This gear turns a vehicle's steered drive wheel and joins its bracket to the slewing bearing. 24 a year.

Datum: the steering axis and the bearing's lower face. The turning inner ring has a 90 bore and twelve M8 threads on a 112 circle; the fixed outer ring begins at 148 diameter and must stay clear. The bracket's top face lies 28 below. It has M10 screws from below at (35, ±70), (-35, ±70) and (-90, ±28), and 10 mm dowels at (-76, ±66).

The pinion has 22 teeth, module 2.5, 20°, on a centre 162.5 away; its teeth reach from 0 to 26 below. A 16 mm stop pin stands up at (0, -117). Cables of up to 14 mm pass the middle in a bush for a 70 mm hole.

Peak steering torque is 500 N m; the wheel carries 8.4 kN.

Centre distance and pinion fix the teeth: 2 × 162.5 / 2.5 - 22 = 108. At 500 N m the tooth force is 500 / 0.135 = 3.7 kN. The teeth are 25 mm wide and share 23 mm with the pinion, so their roots see about 145 MPa. Plain C45 carries that without hardening.

I make gear and flange one piece, turned from a slice of bar, drilled, hobbed and blackened. A 134 mm boss, 3 mm high, bears on the inner ring only and holds the teeth clear of the fixed one. A 6 mm spigot of 89.97 mm centres the gear in the bearing's bore.

The twelve M8 heads are sunk 8.6 mm into the underside, because the bracket lies flat against it. The bracket's six M10 threads run through the full 25 mm. Dowel and stop pin holes are 0.02 mm under size, to grip. The bore is 70 mm for the cable bush. Teeth are cut 0.15 mm thin for backlash.

The model, in CadQuery:

```python
"""Ring gear. Its underside lies on z = 0, and the bearing's lower face on z = 28."""

import math
import cadquery as cq

CLEAR = {3: 3.4, 4: 4.5, 5: 5.5, 6: 6.6, 8: 9, 10: 11, 12: 13.5}  # clearance holes
LEAD_IN, PILOT_PLAY, PRESS = 0.5, 0.03, 0.02  # holes that grip a pin or a bearing are so much under size
SLEW_D = 90
SLEW_INNER_PCD = 112
SLEW_HOLES = 12
CAP_SINK = (14, 8.6)  # counterbore for M8, whose head is 13 wide and 8 high
MODULE = 2.5
GEAR_TEETH = 108
BACKLASH = 0.15
GEAR_W, GEAR_BOSS_D, GEAR_BOSS_H, GEAR_SPIGOT_H, GEAR_BORE = 25, 134, 3, 6, 70
STOP_CIRCLE_R = 117
STOP_PIN_D = 16
TOP_SCREWS = [(u, v * side) for u, v in ((35, 70), (-35, 70), (-90, 28)) for side in (-1, 1)]
TOP_DOWELS, DOWEL_D = [(-76, -66), (-76, 66)], 10


def polar(d, angles):
    return [(d / 2 * math.cos(math.radians(a)), d / 2 * math.sin(math.radians(a))) for a in angles]


def circle_of(d, count, start=0):
    return polar(d, [start + 360 * k / count for k in range(count)])


def on_stop_circle(angles):
    """Points on the steering stops' circle, by the steering angle at which the pin passes them."""
    return polar(2 * STOP_CIRCLE_R, [a - 90 for a in angles])


def involute_gear(teeth):
    """20 degree teeth, one of them on +x."""
    pitch, pressure = MODULE * teeth / 2, math.radians(20)
    base, tip, root = pitch * math.cos(pressure), pitch + MODULE, pitch - 1.25 * MODULE
    mid = (root + tip) / 2

    def flank(r, middle, side):
        roll = math.acos(base / r)
        half = (math.pi * MODULE / 2 - BACKLASH) / (2 * pitch) + math.tan(pressure) - pressure - math.tan(roll) + roll
        return (r * math.cos(middle + side * half), r * math.sin(middle + side * half))

    step = 2 * math.pi / teeth
    outline = cq.Workplane("XY").moveTo(*flank(root, -step, 1))
    for k in range(teeth):
        a = k * step
        outline = (
            outline.lineTo(*flank(root, a, -1))
            .threePointArc(flank(mid, a, -1), flank(tip, a, -1))
            .lineTo(*flank(tip, a, 1))
            .threePointArc(flank(mid, a, 1), flank(root, a, 1))
        )
    return outline.close()


INNER_RING_HOLES = circle_of(SLEW_INNER_PCD, SLEW_HOLES)
STOP_PIN_AT = on_stop_circle([0])

boss = GEAR_W + GEAR_BOSS_H
underside = cq.Workplane("XY")
bearing_face = cq.Workplane("XY", origin=(0, 0, boss))

gear = (
    involute_gear(GEAR_TEETH)
    .extrude(GEAR_W)
    .faces(">Z")
    .workplane(origin=(0, 0, 0))
    .circle(GEAR_BOSS_D / 2)
    .extrude(GEAR_BOSS_H)
    .faces(">Z")
    .workplane(origin=(0, 0, 0))
    .circle((SLEW_D - PILOT_PLAY) / 2)  # pilot in the bearing's bore
    .extrude(GEAR_SPIGOT_H)
    .faces(">Z")
    .workplane(origin=(0, 0, 0))
    .hole(GEAR_BORE)
    .faces(">Z")
    .edges()
    .chamfer(LEAD_IN)
)

gear = (
    gear.copyWorkplane(bearing_face)
    .pushPoints(INNER_RING_HOLES)
    .hole(CLEAR[8])
    .copyWorkplane(underside)
    .pushPoints(INNER_RING_HOLES)
    .circle(CAP_SINK[0] / 2)
    .cutBlind(CAP_SINK[1])
    .copyWorkplane(bearing_face)
    .pushPoints(TOP_SCREWS)
    .hole(10)
    .copyWorkplane(bearing_face)
    .pushPoints(TOP_DOWELS)
    .hole(DOWEL_D - PRESS)
    .copyWorkplane(bearing_face)
    .pushPoints(STOP_PIN_AT)
    .hole(STOP_PIN_D - PRESS)
)

result = gear
```
